Inner half of a toy robot's ball shoulder; turns the arm. Datum: ball centre, radius 21; mm inward along the shoulder axis.
- Outer half: meets it at 3 in; 2.2 screws from inside, 10.9 either side and 3 up, into 4.6 bosses that reach 0.8 past the seam.
- Torso: wall face at 16.2; 15.2 bearings at 16.2 to 18 and 25.7 to 28.1.
- Crank: 6.8 bore, turns freely from 31.6 to 34.6.
- Clutch disc: 5.25 bore with flats 4.1 apart; slides without turning, pushed outward by a spring. The spring rests on a 2.2 screw's washer head at 45.6.
- Upper arm: leans 25 degrees outward, 14 thick. It is 22 wide up to 5 below centre, then a 12.9 tongue to 13 above.
- Trim: 2.9 peg on top, at the seam.
- Loads: 3.3 N m from a sideways push at the hand; clutch slips at 0.09 N m. Swings 13 degrees each way.
- 200,000 a year; same piece for both sides.

A separate shaft would need a joint just where the bending is greatest, so shaft and cup are one ABS moulding. The shaft is 15 mm outside with a 2 mm wall. At its root 3.3 N m gives about 14 MPa. A sharp corner there would raise this at least three times, past the 40 MPa or so at which ABS yields. So the corner has a 0.5 mm radius, which holds the peak to about 34 MPa. The radius reaches 0.2 mm past the torso's face, and 0.5 mm when the cup is pushed against it, so the torso's designer is asked for a 0.5 mm chamfer at the mouth of the outer bearing. Hollow, it also cools without sinking.

Beyond the bearings it steps down to 6.6 mm for the crank, then to a 5 mm post with flats 4 mm apart for the clutch disc. The post's end is cored for the screw that holds the spring.

The cup itself is a 1.8 mm shell with a flat back, 0.3 mm from the torso. Inside, two ribs 13.2 mm apart run along the limb. They are cut to the arm's 25 degree lean, carry its inner face and flank the tongue with 0.15 mm to spare. A cross rib supports the tongue near its end. So a push at the hand is taken over a length of the arm and led to the shaft's root.

CAD program (CadQuery, mm):

```python
"""Shoulder cup. With the shaft that runs in the torso, and two ribs that brace its root, carry the upper arm and flank its tongue, whose end lies on a saddle.
The origin is the ball's centre, with Y up and Z outward: what the brief counts inward is negative here.
SHOULDER_X, TORSO_HALF and CLUTCH_X count from the robot's middle."""

import math
import cadquery as cq

WALL = 1.8
DRAFT = 1.0  # bosses, ribs and bores
DEEP = 62  # past the outer face of any half shell
PEG_D = 3
SMALL_SCREW = (2.2, 6.5, 4.2, 1.83, 1.75, 2.5, 4.6, 4.8)
WELL_WALL = 1.2
WELL_FLOOR = 2.0  # under the head of a screw
SPIGOT = 0.8  # a boss enters the well that faces it by this much
SHOULDER_X = 57
TORSO_HALF = 40.8
SHAFT_D, SHAFT_WALL = 15, 2  # of the shoulder; it runs in the torso's wall and in a rib
SHAFT_ROOT_R = 0.5  # where the shaft leaves the cup's flat back; the mouth of the torso's bearing needs a chamfer as large
ARM_SPLAY = 25
BALL_R, BALL_SEAM, BALL_FLAT = 21, -3, TORSO_HALF + 0.3 - SHOULDER_X
BALL_SCREWS = [(s * 10.9, 3) for s in (1, -1)]
POST_D, POST_FLATS, POST_ROOT = 5, 4, 6.6  # end of the shoulder shaft, and the step on which the crank turns
CLUTCH_X = (11.4, 18.4, 22.4, 25.4)  # end of the post, back of the clutch, the crank's two faces
ARM_T = 7
ARM_TOP = -5
ARM_SEAT = 0.05  # between the upper arm and the ribs that hold it
CUP_RIBS = (7.2, 1.2, -15, 19)
CUP_SADDLE = (5.6, 7.4)  # from, to: the cross rib under the tongue's end


def tan(degrees):
    return math.tan(math.radians(degrees))


def polar(radius, degrees):
    return radius * math.cos(math.radians(degrees)), radius * math.sin(math.radians(degrees))


def prism(width, length, spots, bottom, top, true_at):
    """Blocks that narrow upward by their draft; they have their true size at true_at."""
    grow = 2 * (true_at - bottom) * tan(DRAFT / 2)
    return (
        cq.Workplane("XY", origin=(0, 0, bottom))
        .pushPoints(spots)
        .rect(width + grow, length + grow)
        .extrude(top - bottom, taper=DRAFT / 2)
    )


def turned(profile, spot=(0, 0)):
    """A revolve of (radius, z) points about the pull."""
    return (
        cq.Workplane("XZ")
        .polyline(profile)
        .close()
        .revolve(360, (0, 0), (0, 1))
        .rotate((0, 0, 0), (0, 0, 1), 37)
        .translate((*spot, 0))
    )


def post(spot, d, z0, z1, draft=DRAFT / 2):
    """A round boss or bore of diameter d at z0 that narrows toward z1; a negative draft widens it."""
    return turned([(0, z0), (d / 2, z0), (d / 2 - abs(z1 - z0) * tan(draft), z1), (0, z1)], spot)


def well(spot, size=SMALL_SCREW, level=BALL_SEAM):
    """The well that a screw's head sinks into, its clearance hole, and the socket for the boss."""
    floor, socket = level - SPIGOT - WELL_FLOOR, size[6] / 2 + 0.08
    return turned(
        [
            (0, level + 0.5),
            (socket, level + 0.5),
            (socket, level - SPIGOT),
            (size[5] / 2, level - SPIGOT),
            (size[5] / 2, floor),
            (size[7] / 2, floor),
            (size[7] / 2 + DEEP * tan(DRAFT / 2), level - DEEP),
            (0, level - DEEP),
        ],
        spot,
    )


def ball_skin(grow=0):
    r, flat = BALL_R + grow + 0.33, BALL_FLAT - grow
    return (
        cq.Workplane("XZ")
        .moveTo(0, flat)
        .lineTo(math.sqrt(r * r - flat * flat), flat)
        .threePointArc(polar(r, -25), (math.sqrt(r * r - 1), -1))
        .lineTo(0, -1)
        .close()
        .revolve(360, (0, 0), (0, 1))
        .rotate((0, 0, 0), (0, 0, 1), -90)
    )


def arm_seat(top=BALL_R):
    """What the ribs leave free for the upper arm, as far up as top."""
    face = -(ARM_T + ARM_SEAT)
    return (
        cq.Workplane("XY")
        .box(40, top + 40, 30 - face, centered=(True, False, False))
        .translate((0, -40, face))
        .rotate((0, 0, 0), (1, 0, 0), -ARM_SPLAY)
    )


end, _, face, back = (x - SHOULDER_X for x in CLUTCH_X)
(place, thick, low, high), level, arm = CUP_RIBS, BALL_SEAM - ARM_SEAT, arm_seat(ARM_TOP + ARM_SEAT)

ribs = prism(thick, high - low, [(s * place, (low + high) / 2) for s in (-1, 1)], -20, level, level).cut(arm)
# the ribs follow the arm past the seam
horns = prism(thick, low / 2 - low, [(s * place, low * 0.75) for s in (-1, 1)], level, 0, level).cut(arm)
saddle = prism(2 * place, CUP_SADDLE[1] - CUP_SADDLE[0], [(0, sum(CUP_SADDLE) / 2)], -20, -9, -9).cut(arm_seat())

shaft = turned(
    [
        (0, -10),
        (SHAFT_D / 2 + 0.03, -10),
        (SHAFT_D / 2 + 0.03, BALL_FLAT),
        (SHAFT_D / 2 - 0.11, back),
        (POST_ROOT / 2, back),
        (POST_ROOT / 2 - 0.03, face + 0.5),
        (POST_D / 2 + 0.05, face - 0.3),
        (POST_D / 2 - 0.05, end),
        (0, end),
    ]
)
root = cq.selectors.BoxSelector(
    (-SHAFT_D / 2 - 1, -SHAFT_D / 2 - 1, BALL_FLAT - 0.1),
    (SHAFT_D / 2 + 1, SHAFT_D / 2 + 1, BALL_FLAT + 0.1),
    boundingbox=True,
)
cup = ball_skin().union(shaft).edges(root).fillet(SHAFT_ROOT_R)  # the bending is greatest here

flat_width = 4 - POST_FLATS / 2
flat_spots = [(s * (4 + POST_FLATS / 2) / 2, 0) for s in (1, -1)]
cup = cup.cut(prism(flat_width, 8, flat_spots, end - 1, face - 0.4, face - 0.4))

# The hollow of the cup and of the shoulder shaft, and all that lies beyond the parting
shaft_room = post((0, 0), SHAFT_D - 2 * SHAFT_WALL, -10, CLUTCH_X[3] - SHOULDER_X + 2.4, DRAFT)
slab = cq.Workplane("XY", origin=(0, 0, BALL_SEAM)).box(100, 100, 90, centered=(True, True, False))
hollow = ball_skin(-WALL).union(shaft_room).union(slab).cut(ribs).cut(saddle)
for p in BALL_SCREWS:
    # the tube round a screw's well
    hollow = hollow.cut(post(p, SMALL_SCREW[7] + 2 * WELL_WALL, BALL_SEAM, BALL_FLAT + 1, -DRAFT / 2))

cup = cup.cut(hollow).union(horns)

accent_seat = cq.Workplane("XZ", origin=(0, 15, BALL_SEAM)).circle(PEG_D / 2).extrude(-(BALL_R + 2 - 15))
cup = cup.cut(accent_seat)
for p in BALL_SCREWS:
    cup = cup.cut(well(p))

# The cored hole that the screw forms its thread in
pilot_r = SMALL_SCREW[4] / 2
pilot = turned(
    [
        (0, end - 0.1),
        (pilot_r + 0.35, end - 0.1),
        (pilot_r, end + 0.3),
        (pilot_r - 8 * tan(DRAFT / 2), end + 8),
        (0, end + 8),
    ]
)
bore = post((0, 0), 2.4, face + 0.5, back + 3, -DRAFT / 2)
cup = cup.cut(pilot).cut(bore)

result = cup
```
